We need the lid over a drone's battery bay. It closes on a flat rim; take the rim's plane, 3.4 mm up, as datum, x toward the tail.

- The rim runs from x = −168 to 163 and is 212 mm wide, nearly a rectangle with large soft corners. On it lies a sponge seal 5.5 mm wide, squeezed from 5 to 3.4 mm.
- Under the lid, the battery's top is 110 mm wide and slopes from 24 mm above the datum at x = −69 to 2 mm at x = 74.
- Two 6 mm leads arch over it to 44 mm, between x = −58 and 7, up to 75 mm to one side.
- A hinge leaf at the tail and a catch on each flank will be glued on, and inside, behind each catch, a lug for a cord that stops the lid when open.

It meets rain, strong sun, the airflow of flight and a hand's push when open. Weight matters. 120 a year.

At 120 a year a large thin shell is best vacuum-formed: one cheap tool, and coloured sheet needs no paint. ASA keeps its colour and toughness in the sun. I form it in a hollow tool, so that the outside takes the tool's shape, and trim it flat at the edge.

The wall is 1.4 mm. A flat lid that thin would drum and dent, so all but a small patch at the crown is curved. Its edge follows the rim and lands on the sponge all round.

The tallest things lie ahead of the middle, so the crown does too: it is 67 mm high, between x = −34 and 0, and falls in a long slope to the tail. The flanks start steep, which gives the arched leads room at the side, but always lean inward so that the shell leaves its tool. There are no holes to leak; hinge, catches and lugs are bonded to plain surface.

CAD program (build123d, mm):

```python
"""Dome. z runs up from its edge."""

import math
from build123d import *

SKIN_T = 1.4
DOME = [(-3, -169, 162, 105, 3.6, 4.8), (10, -158, 155, 103, 3.2, 3.9), (20, -147, 145, 100, 3, 3.1), (30, -134, 131, 95, 3, 2.6), (40, -119, 114, 86, 2.9, 2.4),
        (50, -101, 89, 72, 2.7, 2.3), (58, -81, 60, 56, 2.4, 2.2), (63, -63, 37, 41, 2.2, 2.1), (66, -45, 14, 24, 2, 2), (67, -34, 0, 14, 2, 2)]  # heights from the lid's edge; the first row is trimmed off
Y = Vector(0, 1, 0)


def ring(z, front, rear, half, front_n, rear_n, slope=0, inset=0):
    """Points round a plan outline: fullness 2 is an ellipse, 6 nearly a rectangle."""
    points, count = [], 32
    for k in range(count):
        c, s = math.cos(2 * math.pi * k / count), math.sin(2 * math.pi * k / count)
        n = rear_n if c > 0 else front_n
        r = (abs(c) ** n + abs(s) ** n) ** (-1 / n)
        x = (front + rear) / 2 + ((rear - front) / 2 - inset) * r * c
        points.append(Vector(x, (half - inset) * r * s, z + x * math.tan(math.radians(slope))))
    return points


def closed(points):
    return Wire([Edge.make_spline(points, periodic=True, parameters=list(range(len(points) + 1)))])


def faired(rows):
    """Rows at even steps, on curves that pass through the given ones and don't overshoot."""
    steps = [math.hypot(b[0] - a[0], max(abs(v - u) for u, v in zip(a[1:4], b[1:4]))) for a, b in zip(rows, rows[1:])]
    rates = [[(v - u) / step for u, v in zip(a, b)] for a, b, step in zip(rows, rows[1:], steps)]
    slopes = [rates[0], *([2 * p * q / (p + q) if p * q > 0 else 0 for p, q in zip(a, b)] for a, b in zip(rates, rates[1:])), rates[-1]]
    count, out = math.ceil(sum(steps) / min(steps)), []
    for i in range(count + 1):
        run, k = i * sum(steps) / count, 0
        while k < len(steps) - 1 and run > steps[k]:
            run, k = run - steps[k], k + 1
        t = run / steps[k]
        out.append([(1 + 2 * t) * (1 - t) ** 2 * a + t * t * (3 - 2 * t) * b + steps[k] * t * (1 - t) * ((1 - t) * p - t * q)
                    for a, b, p, q in zip(*rows[k:k + 2], *slopes[k:k + 2])])
    return out


def skin(rows, wall=0):
    """The solid through the rows, or the room that a wall leaves inside it."""
    rings, wires = [ring(*row) for row in faired(rows)], []
    for i, points in enumerate(rings):
        below, above, count = rings[max(i - 1, 0)], rings[min(i + 1, len(rings) - 1)], len(points)
        normals = [(points[(k + 1) % count] - points[k - 1]).cross(above[k] - below[k]).normalized() for k in range(count)]
        if i in (0, len(rings) - 1):
            cap = (points[0] - points[count // 2]).cross(Y).normalized() * (1 if i else -1)
            normals = [(normal + cap) / (1 + normal.dot(cap)) for normal in normals]
        wires.append(closed([at - normal * wall for at, normal in zip(points, normals)]))
    return Solid.make_loft(wires)


with BuildPart() as part:
    add(skin(DOME))
    add(skin(DOME, SKIN_T), mode=Mode.SUBTRACT)
    split(bisect_by=Plane.XY, keep=Keep.TOP)

result = part.part
```
